We need the main frame of a swing-up footrest for a beach wheelchair. Measure from its hinge axis, which runs across the chair.

It turns on two 11.75 mm bushes, between hinge faces 284 mm apart. In use it lies on a 20 mm cross tube whose axis is 6 mm forward of the hinge and 32 below. Feet need support from about 80 to 180 mm forward. Two 14 mm bars will be welded between its sides for that. Caster forks swing underneath, up to 82 mm below the hinge, and must never touch it.

A rider may put 250 N on its front edge. It gets wet with salt water daily. One per chair, 2,000 a year.

One bent hoop gives both sides and the front bar with no joint at the corners. It is steel tube, 18 x 1.5, in S355, sawn, bent at 40 mm radius, and drilled in line in a jig so that both hinge holes share an axis. Its sides stand 266 apart on centres, which fills the 284 between the hinge faces.

From the hinge the sides slope down at 45°, which lays them on the cross tube 27 mm along. After 73 mm they bend forward and rise by 6° for 148. The lowest point is about 60 below the hinge, some 20 clear of the forks.

The tube bends most over the cross tube: 250 N x 180 mm, shared by two sides, is 22.5 Nm. On 296 mm³ that is 76 MPa. Phosphate and epoxy powder keep the salt off the outside. Powder hardly reaches into the bore, though, and salt water that got in by open ends and hinge holes would stay in the two low bends and rust them from within. So the bore is waxed after coating, and the ends take plugs 11 mm deep, which stop 3 mm short of the hinge holes. What still gets in by those holes runs out through a 5 mm drain hole under each low bend, 66 mm forward of the hinge. Bending there is 56 MPa, and even three times that at the hole's edge is 168, under half of S355's yield.

The part in CadQuery (millimetres):

```python
"""Footrest."""

from math import asin, cos, degrees, radians, sin
import cadquery as cq

TUBE = 20
SLIM = 18
BEND, STUB = 40, 20  # radius of the steel tubes' bends; a tube's end past its pivot
THICK_PLATE = 6
EYE = 12
WASHER = 1
SPACER = 5
LEG_Y = 164  # front legs and back posts
LEG_IN = LEG_Y - TUBE / 2
BRACE_IN = LEG_IN - WASHER - THICK_PLATE
FOOT_Y = BRACE_IN - SPACER - SLIM / 2
LEG_LEAN = 10
ANKLE_AT, FRONT_CROSS_AT = 35, 68  # footrest pivot and cross tube, down from the leg's bend
FOOT_WALL = 1.5
FOOT_DROP = 73
FOOT_RISE = 6
FOOT_L = 148
DRAIN_AT, DRAIN_D = 66, 5  # holes under the two low bends, forward of the hinge; the bore is waxed after coating


def polar(length, angle):
    """A step in the side view, at an angle up from rearward."""
    return cq.Vector(length * cos(radians(angle)), 0, length * sin(radians(angle)))


def both_sides(points, y):
    """A side-view path, run up the near side and back down the far side."""
    return [p + cq.Vector(0, -y, 0) for p in points] + [p + cq.Vector(0, y, 0) for p in points[::-1]]


FOOT_SLOPE = 90 - LEG_LEAN - degrees(asin((SLIM + TUBE) / 2 / (FRONT_CROSS_AT - ANKLE_AT)))  # the footrest lies on the cross tube
FOOT_BEND, FOOT_AHEAD = polar(-FOOT_DROP, FOOT_SLOPE), polar(1, 180 - FOOT_RISE)
FOOT_PATH = both_sides([polar(STUB, FOOT_SLOPE), FOOT_BEND, FOOT_BEND + FOOT_AHEAD * FOOT_L], FOOT_Y)

line = cq.Wire.makePolygon(FOOT_PATH).fillet(BEND)

tube = (
    cq.Workplane(cq.Plane(origin=FOOT_PATH[0], xDir=(0, 1, 0), normal=FOOT_PATH[1] - FOOT_PATH[0]))
    .circle(SLIM / 2)
    .circle(SLIM / 2 - FOOT_WALL)
    .sweep(line)
)
eyes = cq.Workplane("XZ").circle(EYE / 2).extrude(LEG_Y, both=True)
drains = (  # from inside the bore down, through the lower wall only
    cq.Workplane("XY", origin=(-DRAIN_AT, 0, FOOT_BEND.z))
    .pushPoints([(0, -FOOT_Y), (0, FOOT_Y)])
    .circle(DRAIN_D / 2)
    .extrude(-SLIM)
)

result = tube.cut(eyes).cut(drains)
```
